In a 550 W four-pole motor, the rotor's current flows in this cage, which has to fill and join the slots of a laminated steel core. The core is 65 mm long and 74.4 mm across when finished; before its outside is ground it is 0.3 mm larger. Its 22 closed slots run from a radius of 21 to 36.2 mm, are 1.4 mm wide inside and 5.4 mm outside, and twist by 15 degrees from end to end. Beyond both ends of the core, the stator's winding leaves a radius of 38.2 mm free for 24 mm, and the shaft is up to 28 mm thick. The motor should keep 1,350 rpm at full load on 50 Hz. 4,000 cages a year are needed.

Twisted, closed slots can only be filled by casting, so the cage is die-cast straight into the core. The slots fix the bars. What remains to choose is the metal and the end rings.

The metal is A380, an ordinary die-casting alloy. It conducts less well than pure aluminium and so costs some slip, and the rings must not add much to that. With 22 bars and four poles a ring carries 1.8 times a bar's current. Each ring is about 20 mm wide and 9 mm long, 180 mm2 against a bar's 52, so its current density is about half the bar's.

The rings reach from a radius of 16 to 36.6 mm. That covers the slots' ends, clears the shaft by 2 mm and the winding by 1.6 mm, and stays 0.6 mm below the finished core, so the grinding wheel meets only steel. Their sides taper by 0.6 mm to leave the die.

The part in CadQuery (millimetres):

```python
"""Rotor cage."""

import cadquery as cq

CORE_L = 65
BARS, BAR, SKEW, END_RING = 22, [(21, -0.7), (36.2, -2.7), (36.2, 2.7), (21, 0.7)], 15, (16, 36.6, 9)  # deep bars and wide rings give 1370 rpm in A380


def turned(points):
    """Revolves a half section (radius, height) about the plane's upright axis."""
    return cq.Workplane("XZ").polyline(points).close().revolve(360, (0, 0, 0), (0, 1, 0))


def rotor_bars():
    bar = cq.Workplane("XY").polyline(BAR).close().twistExtrude(CORE_L, SKEW)
    return cq.Workplane("XY").polarArray(0, 0, 360, BARS).eachpoint(bar.val())


END_RINGS = [[(END_RING[0], z), (END_RING[1], z), (END_RING[1] - 0.6, z + s * END_RING[2]), (END_RING[0] + 0.6, z + s * END_RING[2])] for z, s in ((0, -1), (CORE_L, 1))]

cage = rotor_bars().combine()
for section in END_RINGS:
    cage = cage.union(turned(section))

result = cage
```
